- Gives a host tool's panel bracket a place to bolt to on the leg of a heavy machine frame.
- Leg: square steel tube, 120 mm outside, 8 mm wall, corner radius 12 mm, so each face is flat over 96 mm. The tube has no holes here and gets none.
- Bracket: four M8 screws on 70 mm across and 100 mm up, centred on the leg's face.
- Load: 500 N in any direction, acting 100 mm out from the bracket's seat.
- The legs are welded into a frame and shift a little in the process; the bracket's seat must be true afterwards.
- Indoor clean room, 22 °C.
- 144 a year.

The leg's wall gets no holes, so the part must hold the whole thread itself. I make it a block of S235, which welds to the tube, sawn from flat bar. It is 90 mm wide and so lies within the 96 mm flat, with a step on each side for the weld. At 120 mm high it leaves 10 mm from each hole's centre to the edges.

The thickness is 15 mm, but not all of it becomes thread, since the tube closes the holes behind before they are tapped. Facing takes up to 1 mm, a bottoming tap's lead of two threads takes 2.5 mm, and the tap stops 0.5 mm short of the tube. That leaves 11 mm of full thread, 1.4 diameters of M8, which is enough in S235; the screws must reach no deeper than this into the block, and so end before the tube. The load is small: 500 N at 100 mm is 50 N m, which even across the shorter pitch of 70 mm makes only 360 N on each of two screws.

Facing and tapping wait until the frame is welded, because only then is the seat true. The block stays plain, with four through holes.

CAD program (build123d, mm):

```python
"""Leg pad."""

from build123d import *

BOTH = (-1, 1)
LEG_PAD = (90, 15, 120)
LEG_PAD_HOLES = (70, 100)


def span(size, middle=0):
    return middle - size / 2, middle + size / 2


def corners(x, y, *z):
    return [(i * x, j * y, *z) for i in BOTH for j in BOTH]


CUT = Mode.SUBTRACT
PLANES = {"X": (Plane.YZ, 1), "Y": (Plane.XZ, -1), "Z": (Plane.XY, 1)}  # sketches are in (y, z), (x, z) and (x, y)


def block(xs, ys, zs, mode=Mode.ADD):
    with Locations((sum(xs) / 2, sum(ys) / 2, sum(zs) / 2)):
        Box(*(abs(b - a) for a, b in (xs, ys, zs)), mode=mode)


def boss(axis, d, ends, centres=((0, 0),), mode=Mode.ADD):
    plane, sign = PLANES[axis]
    with Locations(plane.offset(sign * sum(ends) / 2)), Locations(*centres):
        Cylinder(d / 2, abs(ends[1] - ends[0]), mode=mode)


def bore(axis, d, ends, centres=((0, 0),)):
    boss(axis, d, ends, centres, CUT)


width, thick, height = LEG_PAD
with BuildPart() as part:
    block(span(width), (-thick, 0), span(height))
    bore("Y", 8, (-thick, 0), corners(LEG_PAD_HOLES[0] / 2, LEG_PAD_HOLES[1] / 2))  # M8

result = part.part
```
